All mains wiring of a machine meets on this tray, which is wired on the bench and then slid from the front into a space 130 mm high, where a rail across the front leaves only 105 for tray, spacers and cover to pass under. From the middle of its front lower edge, it stands on 8 mm spacers with M4 screws 115 each side at 20 and 165 back, and carries a 200 mm DIN rail on M3 screws 85 each side at 65 back; four M16 cable glands and two snap-in C13 outlets (cut-out 25 × 32.5) face the rear, 40 up. A cover 268 wide and 92 high inside slides on from the front and is held by M3 screws in each flank, 15 and 75 back and 14 up; the tray must be earthed, sees damp air, and 150 are made a year.

Bare galvanised sheet resists damp air and still gives metal contact for the earth. It is 1.5 mm thick, laser-cut and bent from one blank. A plain tray would give the earth wires no terminal, so three M4 studs, 12 long, are welded on after bending. One stands on the floor, 112 to the right of the middle and 60 back, for the incoming earth; two stand on the rear wall's outer face, 120 to the right, at 65 up for the frame and at 30 up for the cover.

The sides are only 25 high, so the rail's clamps stay open to a screwdriver on the bench. The rear wall rises to 90, just under the cover's lid, and carries every cable entry: four 16.2 holes and two cut-outs, all 38 apart within their group. The sides stop 3 mm short of that wall, so the bends do not meet.

At 268 over its sides the tray would have exactly the cover's inside width, and paint or a bend a few tenths out could jam the cover. So it measures 267 over its sides; the screws draw the cover's flanks in over the 0.5 left on each.

In 1.5 mm sheet an M3 thread would have three turns, so the cover's and the rail's screws get clinch nuts in 4.2 holes. The feet's holes are plain, 4.5.

The model, in build123d:

```python
"""Power tray."""

from build123d import *

UP = (Align.CENTER, Align.CENTER, Align.MIN)


def grid(xs, ys):
    return [(x, y) for x in xs for y in ys]


def row(count, pitch, middle=0):
    return [middle + (k - (count - 1) / 2) * pitch for k in range(count)]


CLEAR = {3: 3.4, 4: 4.5, 5: 5.5, 6: 6.6, 8: 9, 10: 11}  # clearance holes
SHEET = 1.5
CASE, CASE_LIP, CASE_SCREW_Z = (254, 240, 90), 25, 14
POWER_BOX = (268, 190, 92)
COVER_GAP = 0.5  # on each side, so that neither paint nor a bend a little out jams the cover
POWER_FEET, DIN_Y, DIN_SCREWS = grid((-115, 115), (20, 165)), 65, (-85, 85)
POWER_GLANDS, DRIVE_OUTLETS, OUTLET_CUT = grid(row(4, 38, -38), [40]), grid(row(2, 38, 74), [40]), (25, 32.5)
COVER_SCREW_Y = {CASE: (15, 210), POWER_BOX: (15, 75)}  # the power cover's are all within reach from the front
CLINCH_SHANK = (4.2, 0.9)
TRAY_EARTH, WALL_EARTHS = (112, 60), grid([120], (65, 30))
EARTH_STUD = ((5.5, 0.8), (4, 12))  # diameter and height of its flange and of its M4 thread


def rect(x0, x1, y0, y1, r=0):
    return [(x0, y0, r), (x1, y0, r), (x1, y1, r), (x0, y1, r)]


def centred(size, r=0, at=(0, 0)):
    return rect(at[0] - size[0] / 2, at[0] + size[0] / 2, at[1] - size[1] / 2, at[1] + size[1] / 2, r)


def outline(corners):
    """A sketch through corners (x, y) or (x, y, radius)."""
    if sum(a[0] * b[1] - b[0] * a[1] for a, b in zip(corners, [*corners[1:], corners[0]])) < 0:
        corners = corners[::-1]
    with BuildSketch() as sketch:
        Polygon(*[c[:2] for c in corners], align=None)
        for x, y, r in [c for c in corners if len(c) > 2 and c[2]]:
            fillet(sketch.vertices().sort_by_distance((x, y, 0))[0], r)
    return sketch.sketch


def folded(path, t, r):
    """The section of a bent sheet: one face follows path, the metal lies to its left, r is the inside radius."""
    points = [Vector(*p) for p in path]
    left = [Vector(0, 0, 1).cross(b - a).normalized() for a, b in zip(points, points[1:])]
    near, far = [], []
    for p, a, b in zip(points, [left[0], *left], [*left, left[-1]]):
        q, turn = p + (a + b) * (t / (1 + a.dot(b))), a.cross(b).Z
        radii = (0, 0) if abs(turn) < 1e-6 else (r + t, r) if turn > 0 else (r, r + t)
        near.append((p.X, p.Y, radii[0]))
        far.append((q.X, q.Y, radii[1]))
    return outline(near + far[::-1])


def level(points, z):
    return [(x, y, z) for x, y in points]


def drill(places, d, depth, along=(0, 0, -1), mode=Mode.SUBTRACT):
    with Locations(*[Plane(p, z_dir=along).location for p in places]):
        Cylinder(d / 2, depth, align=UP, mode=mode)


def sheet_tray(size, hole):
    """Bottom, two low sides and a rear wall."""
    w, d, h = size
    w -= 2 * COVER_GAP
    extrude(Plane.XZ * folded([(-w / 2, CASE_LIP), (-w / 2, 0), (w / 2, 0), (w / 2, CASE_LIP)], SHEET, SHEET), amount=3 * SHEET - d)
    extrude(Plane.YZ * folded([(0, 0), (d, 0), (d, h - 2)], SHEET, SHEET), amount=w / 2 - 3 * SHEET, both=True)
    drill(cover_holes(size), hole, 2 * w, (-1, 0, 0))


def cover_holes(size):
    return [(size[0], y, CASE_SCREW_Z) for y in COVER_SCREW_Y[size]]


with BuildPart() as tray:
    sheet_tray(POWER_BOX, CLINCH_SHANK[0])
    drill(level(POWER_FEET, SHEET), CLEAR[4], SHEET)
    drill([(x, DIN_Y, SHEET) for x in DIN_SCREWS], CLINCH_SHANK[0], SHEET)
    drill([(x, POWER_BOX[1], z) for x, z in POWER_GLANDS], 16.2, SHEET, (0, -1, 0))
    for at in DRIVE_OUTLETS:
        extrude(Plane.XZ.offset(-POWER_BOX[1]) * outline(centred(OUTLET_CUT, 0, at)), amount=SHEET, mode=Mode.SUBTRACT)  # IEC 60320 sheet F
    for d, high in EARTH_STUD:  # welded on after bending
        drill([(*TRAY_EARTH, SHEET)], d, high, (0, 0, 1), Mode.ADD)
        drill([(x, POWER_BOX[1], z) for x, z in WALL_EARTHS], d, high, (0, 1, 0), Mode.ADD)

result = tray.part
```
